A grapple's hydraulic cylinder hangs between two pins, and each end needs an eye. One design should serve both: 600 a year.

Take the pin's axis as datum. A bronze bush, 30 mm outside and 40 mm long, turns on the 25 mm pin. Its grease hole is at mid-length, 135° round from the direction of the cylinder. The eye works between lugs 42 mm apart, and the jaw's pivot sleeve comes within 52 mm of the pin's axis.

The cylinder's end face stands square to its axis, 22 mm from the pin's. On one end it is a 38 mm round neck, on the other a 30 mm rod that tapers to 22 mm. Either is welded to the eye.

The cylinder pushes with 52 kN and pulls with 37 kN, while the eye swings through some 54° in dust and wet.

Both cylinder ends are plain round steel, so a ring with one flat fits either. It is turned from S355 tube for the sake of the weld, then milled flat at 22 mm from the axis. The bore is finished for the bush after welding, when the heat has done its pulling.

The ring is 50 mm outside and 30 inside. Under 37 kN of pull its two 10 mm walls carry 37,000 / (2 × 10 × 40) = 46 MPa. At the flat 7 mm remain, backed by the cylinder's end. The full 40 mm width supports the whole bush and leaves 1 mm to each lug.

The flat is only 24 mm wide. Beside it the round falls away from the 38 mm neck, which leaves a natural groove for the weld.

A 6 mm hole for a grease nipple meets the bush's own hole at 135°, on the side away from the weld.

The model, in FreeCAD:

```python
"""Cylinder eye."""

import math

import FreeCAD as App
import Part
from FreeCAD import Vector

NIPPLE_D = 6
LEAD_IN = 1
EYE_D, EYE_BORE, EYE_NIPPLE = 50, 30, 135
CYLINDER_EYE_W = 40
EYE_FLAT = 22


def half_section(outside, inside):
    """The face that a turned piece is revolved from; both lists hold (diameter, z) with z rising."""
    points = [Vector(d / 2, 0, z) for d, z in [*outside, *reversed(inside)]]
    return Part.Face(Part.makePolygon(points + points[:1]))


def chamfered(d, low, high, lead=LEAD_IN):
    """A plain diameter with a chamfer at each end; a negative lead suits a bore."""
    return [(d - 2 * lead, low), (d, low + abs(lead)), (d, high - abs(lead)), (d - 2 * lead, high)]


def make_collar(outside, bore, length):
    """A turned ring with chamfered edges."""
    section = half_section(chamfered(outside, 0, length), chamfered(bore, 0, length, -LEAD_IN))
    return section.revolve(Vector(0, 0, 0), Vector(0, 0, 1), 360)


def make_eye(width):
    """The cylinder's neck or rod lies toward +x; the grease nipple leans away from it."""
    angle = math.radians(EYE_NIPPLE)
    outward = Vector(math.cos(angle), math.sin(angle), 0)
    nipple_hole = Part.makeCylinder(NIPPLE_D / 2, EYE_D, Vector(0, 0, width / 2), outward)
    return make_collar(EYE_D, EYE_BORE, width).cut(nipple_hole)


flat = Part.makeBox(EYE_D, EYE_D, EYE_D, Vector(EYE_FLAT, -EYE_D / 2, (CYLINDER_EYE_W - EYE_D) / 2))

result = make_eye(CYLINDER_EYE_W).cut(flat)
Part.show(result)
```
